This is the outer ring of a tapered roller bearing for truck hubs, and 200,000 are needed a year. Measured from its back face, it is 22.225 mm wide; it is pressed into a housing as a 136.525 mm (+0.025/0) outside diameter, against a shoulder open to 118 mm with a fillet of up to 3.3 mm. Inside, 23 tapered rollers run on a cone of 16.5° half-angle whose tip lies on the axis, 192.7 mm beyond the back face; they touch it from 2.6 to 20.4 mm in front of that face, each pressing with up to 32 kN in a shock, and the rollers with their inner ring must lift out freely through the front, in grease at -30 to 120 °C.

The inside has no rib, so the rollers lift out and a grinding wheel can pass right through. The raceway runs the full width apart from 0.4 mm edge radii, which covers the whole contact.

The wall is 4.6 mm at the front and 11.2 mm at the back. The outer back corner has a 4.3 mm radius, 1 mm more than the housing's fillet, and still leaves a flat band about 5 mm wide on the shoulder. The front corner needs only 0.8 mm.

At 32 kN over about 18 mm of contact, the greatest shear lies some 0.3 mm deep. Case-hardening steel 16MnCr5, carburised 1 mm deep to 60 HRC, covers that and keeps a tough core for the press fit.

The ring is forged, turned from both ends and hardened. It is ground only then, because quenching leaves it oval, and the raceway is honed last.

The model, in OpenSCAD:

```openscad
// Cup, the bearing's outer ring. Its front face lies at z = 0 and its back face on top, at z = CUP_W.

$fn = 360;

OUTSIDE = 136.525;  // seat for a 5 3/8 in housing
WIDTH = 30.163 + 0.203 / 2;  // of the whole bearing, seated, from the inner ring's back face to the cup's: the middle of +0.203/0
CUP_W = 22.225;
HOUSING_FILLET = 3.3;
CUP_CORNER = HOUSING_FILLET + 1;
FRONT_CORNER = 0.8;
EDGE = 0.4;
APEX = 223;  // tip of the raceway's cone, above the inner ring's back face
CUP_ANGLE = 16.5;
ARC_STEPS = 16;  // facets along each fillet

function raceway_radius(z) = (APEX - WIDTH + CUP_W - z) * tan(CUP_ANGLE);

mouth = raceway_radius(0);
throat = raceway_radius(CUP_W);

function unit(v) = v / norm(v);

// Arc of radius r that rounds corner p between its neighbours a and b, counterclockwise
function fillet(a, p, b, r) =
    let (
        u = unit(a - p),
        v = unit(b - p),
        half = acos(u * v) / 2,
        centre = p + unit(u + v) * r / sin(half),
        start = atan2(-u[1], -u[0]) - 90,
        sweep = 180 - 2 * half
    )
    [for (i = [0 : ARC_STEPS])
        let (t = start + sweep * i / ARC_STEPS)
        centre + r * [cos(t), sin(t)]];

module cup() {
    front_inner = [mouth, 0];
    front_outer = [OUTSIDE / 2, 0];
    back_outer = [OUTSIDE / 2, CUP_W];
    back_inner = [throat, CUP_W];

    rotate_extrude()
        polygon(concat(
            fillet(back_inner, front_inner, front_outer, EDGE),
            fillet(front_inner, front_outer, back_outer, FRONT_CORNER),
            fillet(front_outer, back_outer, back_inner, CUP_CORNER),
            fillet(back_outer, back_inner, front_inner, EDGE)
        ));
}

cup();
```
